An operator in wet gloves opens and shuts the filler of a drone's 16 litre spray tank before every flight, and this cap closes it. The neck has an external thread of 82 mm diameter and 3 mm pitch, from 1.8 to 12 mm below its rim. A sponge gasket, 70 mm inside, 82 mm outside and 4 mm thick, lies between rim and cap, and seals when squeezed to 2.8 mm, which takes about 1 N m. Inside the gasket, the flange of a strainer lies on the rim, 67 mm across and 2.5 mm thick. The cap meets pesticides, sun and sloshing liquid at no more than 0.1 bar. We need 300 a year.

Polypropylene stands up to the chemicals and moulds cheaply. Plain grades turn brittle in the sun, so it must be a black, UV-stabilised one. The thread decides the process: an unscrewing core is dear for 300 caps a year. So the cap is moulded with a plain, undersized bore, and the 82 x 3 thread is cut on a lathe. The model as run shows the finished cap, with its bore plain at the thread's full 82 mm, and must not be moulded like that: no plastic would be left for the thread. The mould is made to `make_filler_cap(1.9)`, whose bore of 78.2 mm at the ceiling and 78.5 mm at the mouth lies just under the thread's inner diameter of 78.75 mm.

The skirt reaches 14 mm below the gasket's seat. With the gasket squeezed to 2.8 mm it covers 11.2 mm of the neck, about three turns of thread. The ceiling is 3 mm thick where the gasket bears, from 35 mm radius outward, and 2.2 mm inside that, which clears the strainer by 1.1 mm.

For gloves there are twelve ribs round the skirt, 96 mm across. Four lugs stand 4 mm above the top, round a raised ring, and give the fingers something to push against. At 40 mm from the axis, 1 N m needs only 25 N in all.

The model, in CadQuery:

```python
"""Filler cap."""

import math
import cadquery as cq

FILLER_D = 82
FILLER_CAP = (96, 17)

CAP_WALL = 3
CAP_SKIRT = 2.9


def spin(profile):
    """Revolves a profile of (radius, z) about z."""
    return cq.Workplane("XZ").polyline(profile).close().revolve(360, (0, 0), (0, 1))


def pad(size, corner, origin, depth, taper):
    """A rounded rectangle at origin, extruded upwards with draft."""
    (w, h), less = size, depth * math.tan(math.radians(taper))
    base = cq.Sketch().rect(w, h).vertices().fillet(corner)
    top = cq.Sketch().rect(w - 2 * less, h - 2 * less).vertices().fillet(max(corner - less, 0.3))
    return (
        cq.Workplane("XY", origin=origin)
        .placeSketch(base, top.moved(cq.Location(cq.Vector(0, 0, depth))))
        .loft(ruled=True)
    )


def screw_cap(size, neck, flutes):
    """A cap whose ceiling lies on z = 0, with ribs for the hand; its thread is drawn plain."""
    (d, height), wall = size, CAP_WALL
    cap = spin([
        (0, wall),
        (neck / 2 + CAP_SKIRT, wall),
        (neck / 2 + CAP_SKIRT + 0.3, wall - height),
        (neck / 2, wall - height),
        (neck / 2, 0),
        (neck / 2 - 6, 0),
        (neck / 2 - 6.5, 0.8),
        (0, 0.8),
    ]).faces(">Z").edges().fillet(2)
    rib = pad(((d - neck) / 2 - 1.5, 3.4), 0.6, ((d + neck) / 4 + 0.75, 0, wall - height), height - 3, 1)
    for k in range(flutes):
        cap = cap.union(rib.rotate((0, 0, 0), (0, 0, 1), 360 * k / flutes))
    return cap


def make_filler_cap():
    cap = screw_cap(FILLER_CAP, FILLER_D, 12)
    cap = cap.union(spin([(31, 2), (31.5, 5.5), (33.5, 5.5), (34, 2)]))  # raised ring
    grip = pad((10, 2.6), 1, (37.5, 0, 2), 5, 3)
    for turn in range(0, 360, 90):
        cap = cap.union(grip.rotate((0, 0, 0), (0, 0, 1), turn + 45))
    return cap


result = make_filler_cap()
```
